- Crosspiece of the infeed roller frame on a band saw for metal bars. It joins the frame's two side plates and hangs them on the vise bed.
- Datum: table level, and the middle of the rollers' length.
- Bed: upright milled face with four M10 threads, at ±150 mm, 37 and 66 mm below the table. The milled face ends 85 mm below the table; under that the rough casting stands out 5 mm.
- Fixed jaw: bolted to the bed's end on the drive side, from 212 mm off the middle outward. Its rough cast side is drawn 0.1 mm behind the bed's milled face there.
- Side plates: 12 mm thick, centred at ±234 mm, running away from the bed.
- Room: stock passes at table level; the bed's feet stand out from 94 mm below it.
- Load: a one-tonne bar may rest on the nearer roller alone, 78 mm behind the side plates' joint. Their rear feet stand 248 mm behind it. Each joint then takes 4.9 kN x 170 / 248 = 3.4 kN downward.
- Coolant runs over it.
- 300 are needed a year.

This part only has to carry 3.4 kN from each side plate inward to the bed's threads, so a laser-cut plate of S235 does it: 480 x 66 x 12 mm. S235 welds readily to the side plates, and the whole frame is painted against coolant.

The load acts 84 mm outside the screws and bends the plate on edge. Through the two 11 mm holes the section modulus is 6460 mm³, so the stress is 3400 x 84 / 6460 = 44 N/mm².

At 480 mm long, its ends are flush with the side plates' outer faces. The top edge lies 15 mm below the table, out of the stock's way, and the lower edge 4 mm above the bed's rough side and 13 mm above its feet. With M10 x 30 screws, the 12 mm thickness leaves 18 mm of thread in the bed.

The plate's last 28 mm on the drive side lie over the fixed jaw's cast side. A flat plate would have only 0.1 mm of room there, and a casting varies by more than that, so the jaw could hold it off its seat. This end therefore has a relief milled into its bed side, 3 mm deep and 30 mm long, which makes the room 3.1 mm. The 9 mm left there carry the load 24 mm from the side plate's middle at 3400 x 24 / 6534 = 12 N/mm².

CAD program (build123d, mm):

```python
"""Roller back. Table level is z = 611, the middle of the rollers' length x = 64, and the bed's milled face y = -75; the drive side is -x."""

from build123d import *

X, Y, Z = Vector(1, 0, 0), Vector(0, 1, 0), Vector(0, 0, 1)
CUT = Mode.SUBTRACT


def about(size, middle=0):
    """The two ends of a size that is centred on middle."""
    return middle - size / 2, middle + size / 2


def grid(xs, ys, zs):
    """Every point that the given values of x, y and z make."""
    xs, ys, zs = (v if isinstance(v, (list, tuple, range)) else [v] for v in (xs, ys, zs))
    return [Vector(x, y, z) for x in xs for y in ys for z in zs]


def at(point, way=Z, across=None):
    """The place of a piece whose z points along way and whose x points across."""
    return Plane(point, across or (Y if abs(way.X) > 0.9 else X), way).location


CLEAR = {4: 4.5, 5: 5.5, 6: 6.6, 8: 9, 10: 11, 12: 13.5, 16: 17.5, 20: 21}
BED_Y = (-75, 158)
ROLLER_L = 392
ROLLER_X = 64
COLLAR_L = 32
CHEEK_T = 12
ROLLER_SPAN = ROLLER_L + 2 * COLLAR_L
ROLLER_BACK_X = about(ROLLER_SPAN + 2 * CHEEK_T, ROLLER_X)
JAW_RELIEF = (30, 3)  # length and depth, at the drive end: clears the fixed jaw's rough cast side
ROLLER_BACK_HOLES = grid(about(300, ROLLER_X), BED_Y[0] - CHEEK_T, (545, 574))


def block(x, y, z, mode=Mode.ADD):
    with Locations((min(x), min(y), min(z))):
        Box(*(abs(b - a) for a, b in (x, y, z)), align=Align.MIN, mode=mode)


def rods(d, starts, way, length, mode=Mode.ADD):
    with Locations(*[at(p, way) for p in starts]):
        Cylinder(d / 2, length, align=(Align.CENTER, Align.CENTER, Align.MIN), mode=mode)


def holes(d, starts, way, depth):
    rods(d, starts, way, depth, CUT)


with BuildPart() as p:
    block(ROLLER_BACK_X, (BED_Y[0] - CHEEK_T, BED_Y[0]), (530, 596))
    block((ROLLER_BACK_X[0], ROLLER_BACK_X[0] + JAW_RELIEF[0]), (BED_Y[0] - JAW_RELIEF[1], BED_Y[0]), (530, 596), CUT)
    holes(CLEAR[10], ROLLER_BACK_HOLES, Y, CHEEK_T)

result = p.part
```
